Wanted: a wiper that pushes chips and old grease out of a slide's roller track, ahead of the carriage. It lies flat on an end cap under a cover plate. 4,000 a year, four per slide, for left and right sides.

Positions are distances from the centreline and heights above the base:
- Channel wall at 22.4. In it a 90° vee, each face 1.75 mm from a centre at (22.1, 12.3), with a relief groove at its bottom.
- Cap sleeves at (17, 23.5) and (15, 18): 4.5 mm across, 0.85 mm high. The cover plate comes down onto them and should squeeze the wiper by 15 %.
- Bed screws with washers reach height 7.5.
- Keep inside height 33.5 and outside 11.3 from the centre.
- A grease nipple stands at (10.4, 30.5); a 5 mm gun mouth must reach it.
- Speed 500 mm/s, greased steel.

The sleeves set the thickness: 1 mm sheet pressed down to 0.85 mm is squeezed by 15 %. Nitrile stands the grease. A flat shape can be cut with a steel-rule die, and turned over it fits the other side, so one tool makes all four.

Only the lobe should rub. It is a 3.9 mm square on its corner, centred on the track, and so presses 0.2 mm into each face of the vee. Its point is cut off 2.3 mm from the centre, since there is only the relief groove to meet there. The straight edge stays 0.3 mm off the wall, which saves friction.

The lower edge at height 8 clears the bed screws. The upper inner corner is cut by 5.5 mm for the grease gun. Holes of 4.7 mm slip over the sleeves.

The model, in OpenSCAD:

```openscad
// End wiper. Its lobe wipes a vee; it clears the wall, and the heads of the mounting screws.

$fn = 96;

WALL_X = 22.4;
ROLLER_D = 3.5;
RACE_X = 22.1;
RACE_Z = 12.3;
BLOCK_Z0 = 8;
BLOCK_Z1 = 33;
CAP_SCREWS = [[17, 23.5], [15, 18]];
WIPER_T = 1;
WIPER_GAP = 0.3;
PLATE_R = 1.5;
PLATE_X0 = 11.5;
PLATE_CUT = 5.5;
SLEEVE_D = 4.5;
LOBE_PRESS = 0.2;
LOBE_REACH = 2.3;
WIPER_HOLE_D = SLEEVE_D + 0.2;

// Outline and holes that a cap's wiper and plate share, in the slide's x and z;
// the cut corner lets a grease gun reach the nipple.
module seal_face(outer, hole) {
    difference() {
        offset(r = PLATE_R) offset(delta = -PLATE_R)
            polygon([
                [PLATE_X0, BLOCK_Z0],
                [outer, BLOCK_Z0],
                [outer, BLOCK_Z1],
                [PLATE_X0 + PLATE_CUT, BLOCK_Z1],
                [PLATE_X0, BLOCK_Z1 - PLATE_CUT]
            ]);
        for (p = CAP_SCREWS)
            translate(p) circle(d = hole);
    }
}

lobe = ROLLER_D + 2 * LOBE_PRESS;

linear_extrude(WIPER_T)
    difference() {
        union() {
            seal_face(WALL_X - WIPER_GAP, WIPER_HOLE_D);
            translate([RACE_X, RACE_Z]) rotate(45) square(lobe, center = true);
        }
        translate([RACE_X + LOBE_REACH, RACE_Z - lobe / 2]) square(lobe);
    }
```
